Between the last two lens cells of a microscope objective the light crosses a long air gap. A piece is needed that keeps the cells apart and stops stray light from glancing off its walls into the image.

- The cells' flat faces lie 18 mm apart. Rear face: datum, with a 12.6 mm opening. Front face: 22 mm opening.
- All three pieces share a 26.4 mm bore and are centred in it with 0.005 mm of play.
- The light narrows evenly from 19.3 mm wide at the front to 10.4 mm at the rear.
- Clamping gives 240 N along the axis, and a collision adds up to 200 N.
- Length and squareness pass straight into the image quality.
- Temperature: 5 to 40 C.
- Volume: 3,000 a year.

The inside follows the light as a cone, 21 mm wide at the front and 13 mm at the rear. That leaves 0.85 and 1.3 mm around the beam.

A smooth cone would reflect at a glancing angle, even when black. Eight square grooves, 1 mm wide and about 0.8 mm deep, therefore break it up every 2 mm. A stock grooving blade cuts them. The surface is blackened, except for the fitted outside.

It is turned from brass. The outside is diamond-turned to 26.395 mm, and the ends are faced square at 18 mm. The wall is at least 2.3 mm thick under the grooves, so 440 N hardly strains it. The metal outside the cone is left solid, as thinning it would add work and take away guiding length. Small chamfers keep the end corners from catching in the bore.

The part in CadQuery (millimetres):

```python
"""Spacer."""

import cadquery as cq

EDGE = 0.2
TUBE_BORE = 26.4
CELL_PLAY = 0.005  # on the diameter; each bore is air-gauged, and its cells are diamond-turned to suit it
CELL_D = TUBE_BORE - CELL_PLAY
SPACER_FRONT_D, SPACER_REAR_D, BAFFLES, BAFFLE_W, BAFFLE_DEPTH = 21, 13, 8, 1, 0.8
length = 18


def baffles():
    """Diameter and rear wall of each groove in the spacer's cone."""
    middles = [length * (k + 1) / (BAFFLES + 1) for k in range(BAFFLES)]
    return [(round(SPACER_REAR_D + (SPACER_FRONT_D - SPACER_REAR_D) * z / length + 2 * BAFFLE_DEPTH, 1), z - BAFFLE_W / 2) for z in middles]


spacer = (
    cq.Workplane("XZ")
    .polyline([(SPACER_REAR_D / 2, 0), (CELL_D / 2, 0), (CELL_D / 2, length), (SPACER_FRONT_D / 2, length)])
    .close()
    .revolve(360, (0, 0, 0), (0, 1, 0))
)
for d, z in baffles():
    spacer = spacer.cut(cq.Workplane("XY", origin=(0, 0, z)).circle(d / 2).extrude(BAFFLE_W))
spacer = spacer.faces("<Z or >Z").edges(cq.selectors.RadiusNthSelector(-1)).chamfer(EDGE)

result = spacer
```
